Two of these rings seal a floating ball in a shut-off valve, so 400,000 a year are needed. Each sits in a 15 mm pocket whose floor is 8.2 mm from the ball's centre, and must stay there by itself during assembly. The chromed ball is 18 mm in diameter. Open, it presents a 10 mm bore whose rounded lip ends at 10.97 mm; shut, it has a slot that starts 6.5 mm from the pipe's axis. The ring must seal water and air from near zero to 25 bar, where the ball presses on it with 283 N, and let the ball turn easily by hand between -20 and 80 °C. Ball and pocket vary by 0.02 mm each way.

Low friction and a seal at almost no pressure point to PTFE, turned from tube so that little is wasted in the bore. The ring has to be squeezed from the start. I make it 15.08 mm outside, which also holds it in its pocket, dish it to 8.955 mm against the ball's 9 mm, and let its back stand 0.045 mm proud. Together this is 0.14 mm along the pipe, enough to outlast the tolerances.

The 11 mm bore keeps the ring off the ball's lip. The front face lies 6.2 mm from the ball's centre, so contact ends about 6.5 mm from the axis, where the slot starts. At 6.0 mm it would reach about 6.7 mm and run into it.

The contact ring covers 36 mm², so 283 N gives about 8 MPa, which PTFE can bear when it is confined in a pocket.

The part in CadQuery (millimetres):

```python
"""Seat. At its free size, before it is squeezed in the valve; its origin is the ball's centre."""

import cadquery as cq

BALL_D = 18
POCKET_D, SEAT_BORE = 15, 11  # the seat bears on the sphere only, outside the ball's round lip
SEAT_FRONT, SEAT_BACK = 6.2, 8.2  # faces from the ball's centre
SEAT_SQUEEZE, SEAT_PRESS = 0.045, 0.08  # at dish and back, and on the diameter: together 0.14 a seat along the pipe
DISH_R = BALL_D / 2 - SEAT_SQUEEZE
SEAT_D, SEAT_T = POCKET_D + SEAT_PRESS, SEAT_BACK + SEAT_SQUEEZE - SEAT_FRONT

seat = (
    cq.Workplane("YZ")
    .workplane(offset=SEAT_FRONT)
    .circle(SEAT_D / 2)
    .circle(SEAT_BORE / 2)
    .extrude(SEAT_T)
    .cut(cq.Workplane("YZ").sphere(DISH_R))
)

result = seat
```
